At one end of a pool cleaner's front roller, one part must take the drive from a T5 belt, 8 mm wide, and also push a brush link to and fro by 17 mm each turn. It sits on a 10 mm hexagon axle between the 63 mm disc that ends the roller and a track wheel's flange 14.8 mm further out; next to the disc runs the link's strap, 4 mm thick, with a 42.3 mm bore and 52 mm across outside. The belt comes from a 22-tooth pulley at 100 rpm and must turn the roller at 55 rpm with a rated 4.5 N m, under water, in 12,000 cleaners a year.

I put belt wheel and eccentric on one acetal hub, so the brush needs no motor or shaft of its own. Acetal suits both the wet sliding strap and moulded teeth.

From 100 to 55 rpm takes 22 x 100 / 55 = 40 teeth. They are 8.4 mm long, for an 8 mm belt. The eccentric is 42 mm across and set off by 8.5 mm, half the stroke. At 4.8 mm it is a little longer than the strap is thick.

Between the two stands a flange 77 mm across. The strap reaches 8.5 + 26 = 34.5 mm from the axle's centre, so the flange's 38.5 mm covers it at every turn and shuts it in against the roller's disc. It also guides the belt.

Both sides are hollowed out round a 15.6 mm nave, to keep the walls thin. At its narrowest the core between nave and eccentric is still 2.2 mm thick. The hexagon bore opens slightly toward both ends for draft.

CAD program (CadQuery, mm):

```python
"""Eccentric hub. Takes the front belt outside its flange, and works the brush's link by an eccentric inside it. z points outward along the axle; the face of the roller's disc is at z = 3.7."""

import math
import cadquery as cq

WALL = 2.5  # of the eccentric, round its hollow
DRAFT = 0.6  # degrees
PLAY = 0.3  # between mouldings that move
ROLLER_X, ROLLER_D = 169, 112
ROLLER_Z = ROLLER_D / 2
FLANGE_D = 77
TRACK_R, TRACK_T = 27.5, 4  # inside of the band round a wheel, and its thickness
LUGS = 37
BELT_PITCH = 5
HUB_TEETH = 40
PULLEY_IN = 162.5
PULLEY_WEB = (171, 172.6)
PULLEY_OUT = 181
NAVE_D = 15.6
AXLE_AF = 10
THROW = 8.5
ECCENTRIC_D = 42
LINK_PIN = (-22.5, 41)
LINK_Y = 166.5


def slope(degrees):
    return math.tan(math.radians(degrees))


def polar(r, degrees, about=(0, 0)):
    return about[0] + r * math.cos(math.radians(degrees)), about[1] + r * math.sin(math.radians(degrees))


def pin(d, z0, z1, draft=DRAFT):
    """A round peg or core pin, d across at z0 and drafted toward z1."""
    return turned((0, z0), (d / 2, z0), (d / 2 - abs(z1 - z0) * slope(draft), z1), (0, z1))


def peg(d, z0, z1, draft=DRAFT, lead=0.4):
    """A peg with a lead-in at its tip, z1."""
    way, r = math.copysign(1, z1 - z0), d / 2 - abs(z1 - z0) * slope(draft)
    return turned((0, z0), (d / 2, z0), (r, z1 - way * lead), (r - lead, z1), (0, z1))


def turned(*profile):
    """A body of revolution about z through these (radius, z)."""
    return cq.Workplane("XZ").polyline(profile).close().revolve(360, (0, 0, 0), (0, 1, 0))


def pitch_r(teeth):
    return teeth * BELT_PITCH / (2 * math.pi)


TRACK_PITCH_R = TRACK_R + TRACK_T / 2
LUG_PITCH = (4 * ROLLER_X + 2 * math.pi * TRACK_PITCH_R) / LUGS
ROLLER_TURN = math.degrees((0.5 * LUG_PITCH - ROLLER_X) % LUG_PITCH / TRACK_PITCH_R)  # as the track's teeth lie


def toothed(teeth):
    """The outline of a T5 pulley."""
    r = pitch_r(teeth) - 0.5
    groove = [(r - 1.5, -1), (r + 0.3, -1.85), (r + 0.3, 1.85), (r - 1.5, 1), (r - 1.5, -1)]
    return cq.Sketch().circle(r).parray(0, 0, 360, teeth).polygon(groove, mode="s").reset()


def hexagon(across_flats, z):
    """A hexagon at this height, with a corner on +x."""
    r = across_flats / 2 / math.cos(math.radians(30))
    return cq.Wire.makePolygon([cq.Vector(*polar(r, 60 * i), z) for i in range(6)], close=True)


def axle_bore(length):
    """A hexagonal bore with its waist at mid-length, opening toward both ends."""
    waist = AXLE_AF + 0.06
    mouth = waist + 2 * (length / 2 + 1) * slope(DRAFT)
    sections = [hexagon(mouth, -1), hexagon(waist, length / 2), hexagon(mouth, length + 1)]
    return cq.Workplane(obj=cq.Solid.makeLoft(sections, True))


HUB_WEB, HUB_TOP, PLUG_DISC = [y - PULLEY_IN for y in PULLEY_WEB], PULLEY_OUT - PULLEY_IN, LINK_Y - PLAY - PULLEY_IN
LINK_TURN = math.degrees(math.atan2(ROLLER_Z - LINK_PIN[1], ROLLER_X - LINK_PIN[0]))


def belt_wheel():
    """A hub's flange, and the teeth outside it."""
    flange = cq.Workplane("XY", origin=(0, 0, HUB_WEB[0])).circle(FLANGE_D / 2).extrude(HUB_WEB[1] - HUB_WEB[0])
    teeth = (
        cq.Workplane("XY", origin=(0, 0, HUB_WEB[1]))
        .placeSketch(toothed(HUB_TEETH))
        .extrude(HUB_TOP - HUB_WEB[1], taper=DRAFT)
    )
    hollow = pin(55, HUB_WEB[1] + 0.4, HUB_TOP + 1, -DRAFT).cut(pin(NAVE_D, HUB_WEB[1] + 0.4, HUB_TOP + 1))
    return flange.union(teeth).cut(hollow)


face, at = HUB_WEB[0], (*polar(THROW, LINK_TURN - ROLLER_TURN), 0)
hollow = pin(ECCENTRIC_D - 2 * WALL, face - 0.4, 0, -DRAFT).translate(at).cut(pin(NAVE_D, face - 0.4, 0))
hub = (
    belt_wheel()
    .union(peg(ECCENTRIC_D, face, PLUG_DISC, lead=0.6).translate(at))
    .cut(hollow)
    .cut(axle_bore(HUB_TOP))
)

result = hub
```
